Two of these stand on the front wall of an outdoor robot's chassis and carry the ends of a folded strip that holds two floor sensors.

- The wall has two M5 nuts for each part, one 24 mm above the other. The lower nut is the datum.
- The strip lies 17 mm in front of the wall, from 30 to 75 mm above the datum. Its ear lies 12 mm outboard of the nuts' line, and the bend between them has an inside radius of 2 mm.
- Two M4 screws come through the ear, 6 mm from the wall, 36 and 65 mm above the datum.
- A plate on the wall ends 8 mm below the datum and 23 mm inboard.
- Strip and sensors weigh about 0.3 kg; allow ten times that for jolts.
- Rain and road dirt; water mustn't get through the wall.
- 200 a year, left and right in equal numbers.

Ten times 0.3 kg is about 30 N, or 15 N on each part, so the interfaces set the size, not the stress. I take a plain bar of 6061, 24 x 15 x 82 mm. Its width puts both side faces 12 mm from the nuts' line, and its depth stops 2 mm short of the strip, which keeps its corner clear of the bend.

The two M4 threads run right across the bar. An ear can then lie on either side, and one part serves left and right.

The M5 heads sink 5 mm into 10 mm counterbores, which leaves 10 mm of metal under them. The upper counterbore ends 1 mm below the strip, so the strip can come off while the post stays sealed to the wall. All features are straight holes in a milled block: one milling set-up and a jig for the cross holes. Tumbling breaks the edges before powder coating.

The part in build123d (millimetres):

```python
"""Nose post. z is the height above the floor, and the brief's datum, the lower nut, is at x = 0, z = 245. The wall's face is y = 0; the strip lies toward -y."""

from build123d import *

POST_W = 24
POST_T = 15
POST_LOW = 238
POST_TOP = 320
CLEAR = {2.5: 2.9, 3: 3.4, 4: 4.5, 5: 5.5, 6: 6.6, 6.35: 7, 8: 9}
COUNTERBORE = {3: 6.5, 4: 8, 5: 10, 6: 11, 8: 15}
X, Y, Z = Vector(1, 0, 0), Vector(0, 1, 0), Vector(0, 0, 1)
ON, UNDER = (Align.CENTER, Align.CENTER, Align.MIN), (Align.CENTER, Align.CENTER, Align.MAX)
SIDES = (1, -1)


def frame(origin, normal=Z, x=None):
    return Location(Plane(origin, x_dir=x or (Y if abs(Vector(normal).X) > 0.7 else X), z_dir=normal))


def pattern(place, spots):
    """Places of holes or screws on a plane; their z points out of the work."""
    return [place * Pos(*spot) for spot in spots]


def raised(places, by):
    return [place * Pos(0, 0, by) for place in places]


def holes(places, d, depth, start=0):
    with Locations(*raised(places, -start)):
        Cylinder(d / 2, depth, align=UNDER, mode=Mode.SUBTRACT)


def counterbored(places, d, depth, above):
    holes(places, CLEAR[d], depth)
    holes(places, COUNTERBORE[d], above, -above)


POST_SCREW_ZS, EAR_SCREW_ZS = (245, 269), (281, 310)
POST_SCREWS = pattern(frame((0, -10, 0), -Y), [(0, z) for z in POST_SCREW_ZS])
EAR_SCREWS = [pattern(frame((side * POST_W / 2, -6, 0), side * X, side * Y), [(0, z) for z in EAR_SCREW_ZS]) for side in SIDES]

with BuildPart() as post:
    with Locations((0, -POST_T / 2, POST_LOW)):
        Box(POST_W, POST_T, POST_TOP - POST_LOW, align=ON)
    counterbored(POST_SCREWS, 5, 10, POST_T - 10)
    holes(EAR_SCREWS[0], 4, POST_W)

result = post.part
```
